We need the front of a bench machine's base, 657 mm wide, carrying the operator's controls. Datum: middle of the width, y rearwards from the deck's front edge, z up from the base's underside; the deck's top is at z 114.3.

Flat side skins close both ends and are its only support. Each takes three M4 screws, at (y, z) = (−5, 105), (−41.5, 66) and (−28.5, 5.5). The skins will be cut to your outline, which may reach y −55.

On a face falling forward at 31° from the deck's edge, 26 mm down it, sit four buttons for 19.2 mm holes at x −128, 116, 167 and 269, and a stop button for 16.2 mm at x 218. Expect 200 N on the stop.

Facing forward at z 25: a mains rocker, cut-out 28.7 × 22.2, x 212, standing 6 mm proud and safe from knocks; a D-shell socket, 20.5 × 11.4, x −221, screws 25 apart. An M4 earth screw goes inside at x 150. 200 a year.

Everything but the control holes is constant over the width, so this is an extrusion in 6063-T6 with 3 mm walls, open at the back for wiring.

The section runs down the 31° slope to a nose at y −47, then steps back to an apron at y −34. The rocker, 6 mm proud of the apron, stays 7 mm behind the nose, out of the way of hands and trays.

Three solid round ribs, 8.4 mm across, run the full length at the skins' screw positions. Tapped M4 at both ends, they save separate brackets. The upper one also stiffens the slope's free edge.

A blow on the stop bends the slope about the nose: 200 N × 29 mm = 5,800 N mm. Spread over some 60 mm of width, that is 64 N/mm² in the 3 mm wall, well below yield.

A rib 8 mm deep inside the apron gives the earth screw 6.5 mm of thread, which the wall alone could not.

The part in FreeCAD (millimetres):

```python
"""Fascia."""

import math
import FreeCAD as App
import Part
from FreeCAD import Vector

PX = Vector(1, 0, 0)
NX = Vector(-1, 0, 0)
PY = Vector(0, 1, 0)
NY = Vector(0, -1, 0)
PZ = Vector(0, 0, 1)


def pm(half, middle=0):
    """Two places, one on each side of a middle."""
    return [middle - half, middle + half]


PITCH = {3: 0.5, 4: 0.7, 5: 0.8, 6: 1, 8: 1.25}
BASE_HALF = 328.5
BASE_H = 114.3
NOSE, NOSE_LOW, APRON, APRON_H, SLOPE, FASCIA_WALL = 47, 60, 34, 44, 31, 3
FASCIA_PORTS = [(-5, 105), (-41.5, 66), (-28.5, 5.5)]
BUTTON_XS, STOP_X, BUTTON_DOWN = [-128, 116, 167, 269], 218, 26
BUTTON_HOLE, STOP_HOLE = 19.2, 16.2
ROCKER_X, SOCKET_X, PANEL_Z = 212, -221, 25
ROCKER_CUT = (28.7, 22.2)
SOCKET_CUT = (20.5, 11.4)
JACKS = pm(12.5)
FASCIA_EARTH_AT, FASCIA_RIB_H = (150, -23, 8.5), 13


def outline(points, x):
    """A polygon of (y, z) points at x; a third number rounds that corner."""
    corners = [Vector(x, p[0], p[1]) for p in points]
    arcs, ends = [], []
    for i, p in enumerate(points):
        corner = corners[i]
        if len(p) == 2:
            arcs.append(None)
            ends.append((corner, corner))
            continue
        radius = p[2]
        u = (corners[i - 1] - corner).normalize()
        v = (corners[(i + 1) % len(corners)] - corner).normalize()
        half = u.getAngle(v) / 2
        start = corner + u * (radius / math.tan(half))
        end = corner + v * (radius / math.tan(half))
        middle = corner + (u + v).normalize() * (radius / math.sin(half) - radius)
        arcs.append(Part.Arc(start, middle, end).toShape())
        ends.append((start, end))
    edges = []
    for i, arc in enumerate(arcs):
        if arc:
            edges.append(arc)
        edges.append(Part.LineSegment(ends[i][1], ends[(i + 1) % len(ends)][0]).toShape())
    return Part.Face(Part.Wire(edges))


def rounded(x, z, w, h, r, start, end):
    """A block along y with its four long edges rounded."""
    box = Part.makeBox(w, end - start, h, Vector(x - w / 2, start, z - h / 2))
    return box.makeFillet(r, [e for e in box.Edges if e.BoundBox.YLength > (end - start) / 2])


def block(x0, x1, y0, y1, z0, z1):
    return Part.makeBox(x1 - x0, y1 - y0, z1 - z0, Vector(x0, y0, z0))


def hole(at, way, d, depth):
    """A hole into a face that looks along way."""
    return Part.makeCylinder(d / 2, depth, at, way * -1)


def tapped(at, way, m, depth):
    """Blind threads; the tap drill goes three pitches further."""
    return [hole(at, way, m, depth), hole(at, way, round(m - PITCH[m], 1), depth + 3 * PITCH[m])]


ON_SLOPE = App.Placement(Vector(0, 0, BASE_H), App.Rotation(PX, SLOPE))


def nose_outline(back):
    brow = BASE_H - NOSE * math.tan(math.radians(SLOPE))
    return outline([(back, 0), (back, BASE_H), (0, BASE_H), (-NOSE, brow, 7), (-NOSE, NOSE_LOW, 12), (-APRON, APRON_H, 10), (-APRON, 0, 3.5)], -BASE_HALF)


length = PX * (2 * BASE_HALF)
nose = nose_outline(20)
fascia = nose.extrude(length)
fascia = fascia.cut(nose.makeOffset2D(-FASCIA_WALL).extrude(length))
fascia = fascia.cut(block(-BASE_HALF - 1, BASE_HALF + 1, 0, 40, -1, BASE_H + 1))

ribs = [Part.makeCylinder(4.2, 2 * BASE_HALF, Vector(-BASE_HALF, y, z), PX) for y, z in FASCIA_PORTS]
ribs.append(block(-BASE_HALF, BASE_HALF, FASCIA_WALL - APRON, FASCIA_EARTH_AT[1], FASCIA_WALL, FASCIA_RIB_H))  # takes the earth screw
for rib in ribs:
    fascia = fascia.fuse(rib).removeSplitter()

cuts = tapped(Vector(*FASCIA_EARTH_AT), PY, 4, 6.5)
for y, z in FASCIA_PORTS:
    cuts += tapped(Vector(BASE_HALF, y, z), PX, 4, 10)
    cuts += tapped(Vector(-BASE_HALF, y, z), NX, 4, 10)

slope_way = ON_SLOPE.Rotation.multVec(PZ)
for x, d in [(x, BUTTON_HOLE) for x in BUTTON_XS] + [(STOP_X, STOP_HOLE)]:
    cuts.append(hole(ON_SLOPE.multVec(Vector(x, -BUTTON_DOWN, 0)), slope_way, d, FASCIA_WALL + 1))

cuts.append(rounded(ROCKER_X, PANEL_Z, *ROCKER_CUT, 1.3, -APRON, FASCIA_WALL - APRON))
cuts.append(rounded(SOCKET_X, PANEL_Z, *SOCKET_CUT, 2, -APRON, FASCIA_WALL - APRON))
for x in JACKS:
    cuts.append(hole(Vector(SOCKET_X + x, -APRON, PANEL_Z), NY, 3, FASCIA_WALL))

for tool in cuts:
    fascia = fascia.cut(tool)

result = fascia.removeSplitter()
Part.show(result)
```
